The top surface of a benchtop bath carries a stainless tank, about 120 N when full, and catches spills of water, glycol or oil while the tank runs from -40 to +200 °C. From the middle of its front edge, the tank's flange is 194 x 373 mm with 38 mm corners, centred at y = 214.5 and to be joined flush and tight; a 22 mm stainless duct rises at (67, 414), and four M4 screws pass down at x = ±132.5, y = 247 and 416. Powder-coated side panels support it on ledges from x = 122 to 142 and end at x = ±142.1, the cabinet's front and rear faces lie at y = 1.4 and 449.6, two screws enter from behind at x = ±124, 9.5 mm below the top, and the front and back panels begin 15.5 mm down; output is 2,000 a year.

Spills and a tight joint to a stainless tank settle the material: 304 sheet, 1.21 mm thick, so that the tank can be welded in and the seam ground flush. It is laser-cut and bent.

The tray is 287 x 451 mm with a 15 mm skirt all round. The skirt clears the side panels by 0.15 mm for their coating, sheds drips outside them, and ends 0.5 mm above the front and back panels.

The corners are welded shut. Skirts that end with their bends would leave a 2.4 mm square notch through the top of each corner and a 1.7 mm gap below it, where a spill can run into the cabinet. So the upright part of each skirt runs on by 1.2 mm at both ends, until they meet, and all four corners are TIG-welded, notch and seam, and ground flush to the bends' outer radius of 2.4 mm. Inside, the weld's root keeps within a radius of 1.2 mm, which clears the side panels' rounded corners by 0.7 mm.

Strength is no problem. Each side takes about 60 N at 25 mm from its ledge, so 60 x 25 / (373 x 1.21²/6) gives 16 MPa.

The opening matches the tank's flange, edge to edge. The duct's hole is 22.1 mm and leaves a web of only 2.6 mm to the opening. Both edges of that web are welded, so it needs care against distortion. The M4 screws have 4.8 mm holes, which take up some error of position.

The model, in build123d:

```python
"""Deck. Its top lies at z = 520, as z counts from the bench; x and y count from the middle of its front edge."""

from build123d import *

SHEET = 1.21
THICK = 1.52
CLEAR = 4.2
M4_CLEAR = 4.8
DECK_W = 287
DEPTH = 451
DECK_Z = 520
SKIRT = 15
TANK_W = 174
TANK_FRONT = 38
TANK_CORNER = 28
TANK_L, TANK_FLANGE = 353, 10
TANK_Y = TANK_FRONT + TANK_L / 2
STOP_T = 1
PLATE_SCREW_X = 132.5
PLATE_SCREW_YS = (247, 416)
PLATE_Z = DECK_Z + STOP_T
DUCT_AT = (67, 414)
DUCT_D = 22
X, Y, Z = Vector(1, 0, 0), Vector(0, 1, 0), Vector(0, 0, 1)
BOTH, CUT = (-1, 1), Mode.SUBTRACT
UNDER = (Align.CENTER, Align.CENTER, Align.MAX)


def facing(way, x, y, z):
    """A place whose z axis points that way."""
    return Plane((x, y, z), x_dir=Y if abs(way.X) else X, z_dir=way).location


DECK_SCREWS = [facing(Y, s * 124, DEPTH, DECK_Z - 9.5) for s in BOTH]
PLATE_SCREWS = [Pos(s * PLATE_SCREW_X, y, PLATE_Z + THICK) for s in BOTH for y in PLATE_SCREW_YS]


def holes(places, d, reach=5):
    with Locations(*places):
        Cylinder(d / 2, 2 * reach, mode=CUT)


def deck_body(wall=0):
    """The deck's outside, its corners welded shut and ground to the bends' radius; with a wall, the room under it."""
    with BuildPart() as body:
        with Locations((0, DEPTH / 2, DECK_Z - wall)):
            Box(DECK_W - 2 * wall, DEPTH - 2 * wall, SKIRT, align=UNDER)
        fillet(body.edges().filter_by_position(Axis.Z, DECK_Z - SKIRT + 1, DECK_Z + 1), 2 * SHEET - wall)
    return body.part


def tank_plan(grow):
    with BuildSketch() as plan:
        RectangleRounded(TANK_W + 2 * grow, TANK_L + 2 * grow, TANK_CORNER + grow)
    return plan.sketch


with BuildPart() as deck:
    add(deck_body())
    add(deck_body(SHEET), mode=CUT)
    with BuildSketch(Pos(0, TANK_Y, DECK_Z)):
        add(tank_plan(TANK_FLANGE))
    extrude(amount=-SHEET, mode=CUT)
    holes(PLATE_SCREWS, M4_CLEAR)
    holes(DECK_SCREWS, CLEAR)
    holes([(*DUCT_AT, DECK_Z)], DUCT_D + 0.1)

result = deck.part
```
